A small climbing car has a rear frame that swings about a stub on its gear case. This part hangs the left side of that frame on the stub.

Datum: stub axis and the car's centre plane; x runs forward, y outward, z up, square to the frame's deck.
- Stub: 5.6 mm diameter. The case wall is at y = 15, and another moving leg starts at y = 24.3.
- The frame offers two boss faces at z = 16. One is at x = 2.0, y = 19, with a hole about 2.6 mm wide at its mouth. The other is at x = -9.0, y = 21.3, with a pilot for a 3 mm tapping screw.
- Load: 50 N at the stub, roughly along x, when a child leans on the car.
- The frame is re-set by hand now and then, over up to 75 degrees about the stub.
- Indoor use; 50,000 a year.

The load enters at the stub and leaves 16 mm higher, so the part is a hub, an upright cheek and a shelf under the frame. Injection-moulded ABS suits the volume and the occasional movement.

The hub fills the space between case and leg, from y = 15.25 to 24. Over that length the pressure is 50 / (5.6 x 8.75) = 1 MPa. Its bore is 5.8 mm at the tight end and opens with the draft.

The cheek is 1.8 mm thick and widens from the hub to the full length of the shelf. The shelf is 2 mm thick. A 3 mm high peg enters the front boss and a 3.2 mm hole takes the screw into the rear one, so a single screw holds the plate and the peg stops it turning. The screw hole lies across the draw and needs a side core.

The hub stands mostly on one side of the cheek, so a load along x also twists the cheek about its upright axis. That is the point to load-test.

CAD program (CadQuery, mm):

```python
"""Left hinge plate."""

from math import radians, sqrt, tan
import cadquery as cq

DRAFT = 0.8
SLOPE = tan(radians(DRAFT))
PITCH, SPROCKET_TEETH = 7.6, 8
REAR_LINKS = 28
REAR_SPAN = (REAR_LINKS - SPROCKET_TEETH) / 2 * PITCH
WALL = 2
AXLE_DROP = 5
REAR_DECK = 24.5
REAR_REACH = sqrt(REAR_SPAN**2 - (REAR_DECK - AXLE_DROP) ** 2)
PEG_X = 75.5
PEG_Y = 19
PILOT = 2.4
SCREW_HOLE = 3.2
PLATE_SCREW_X, PLATE_SCREW_Y, PLATE_DROP = 64.5, 21.3, 8.5
CASE_Y = 15
TRUNNION_BORE = 5.8
PLATE_IN, PLATE_CHEEK, PLATE_OUT, PLATE_HUB_D = CASE_Y + 0.25, 18.2, 24, 9


def turned(points):
    """A round body about the trunnion axis, from its profile in radius and y."""
    return cq.Workplane("XY").polyline(points).close().revolve(360, (0, 0, 0), (0, 1, 0))


def hinge_plate():
    """The bracket that hangs one side of the rear frame on a trunnion of the gear case"""
    top = REAR_DECK - PLATE_DROP
    pin, screw = PEG_X - REAR_REACH, PLATE_SCREW_X - REAR_REACH
    x0, x1, cheek = screw - 3.8, pin + 3, PLATE_CHEEK - 1.8

    web = (
        cq.Workplane("XZ", origin=(0, cheek, 0))
        .polyline([(-3.5, -1.5), (4, 0), (x1, top - WALL), (x1, top), (x0, top), (x0, top - WALL)])
        .close()
        .extrude(cheek - PLATE_CHEEK)
    )

    # The shelf is drafted underneath on its outer half, and at both ends
    lean = (PLATE_OUT - PLATE_CHEEK) * SLOPE
    shelf_plan = (
        cq.Workplane("XY")
        .polyline([(x0, PLATE_CHEEK), (x1, PLATE_CHEEK), (x1 - lean, PLATE_OUT), (x0 + lean, PLATE_OUT)])
        .close()
        .extrude(2 * top)
    )
    shelf = (
        cq.Workplane("YZ", origin=(x0 - 1, 0, 0))
        .polyline([
            (PLATE_CHEEK, top - WALL),
            ((cheek + PLATE_OUT) / 2, top - WALL),
            (PLATE_OUT, top - WALL + 0.1),
            (PLATE_OUT, top),
            (PLATE_CHEEK, top),
        ])
        .close()
        .extrude(x1 - x0 + 2)
        .intersect(shelf_plan)
    )

    # The hub is widest at the cheek and narrows both ways
    hub_r = PLATE_HUB_D / 2
    hub = turned([
        (0, PLATE_IN),
        (hub_r + SLOPE * (PLATE_OUT - 2 * PLATE_CHEEK + PLATE_IN), PLATE_IN),
        (hub_r + lean, PLATE_CHEEK),
        (hub_r, PLATE_OUT),
        (0, PLATE_OUT),
    ])
    bore_r = TRUNNION_BORE / 2
    bore = turned([
        (0, PLATE_IN),
        (bore_r + (PLATE_OUT - PLATE_IN) * SLOPE, PLATE_IN),
        (bore_r, PLATE_OUT),
        (0, PLATE_OUT),
    ])

    peg = (
        cq.Workplane("XY", origin=(pin, PEG_Y, top))
        .circle((PILOT - 0.15) / 2 + 3 * SLOPE)
        .extrude(3, taper=DRAFT)
    )
    screw_hole = (
        cq.Workplane("XY", origin=(screw, PLATE_SCREW_Y, top))
        .circle(SCREW_HOLE / 2)
        .extrude(WALL + 0.2, both=True)
    )
    return web.union(shelf).union(hub).cut(bore).union(peg).cut(screw_hole)


result = hinge_plate()
```
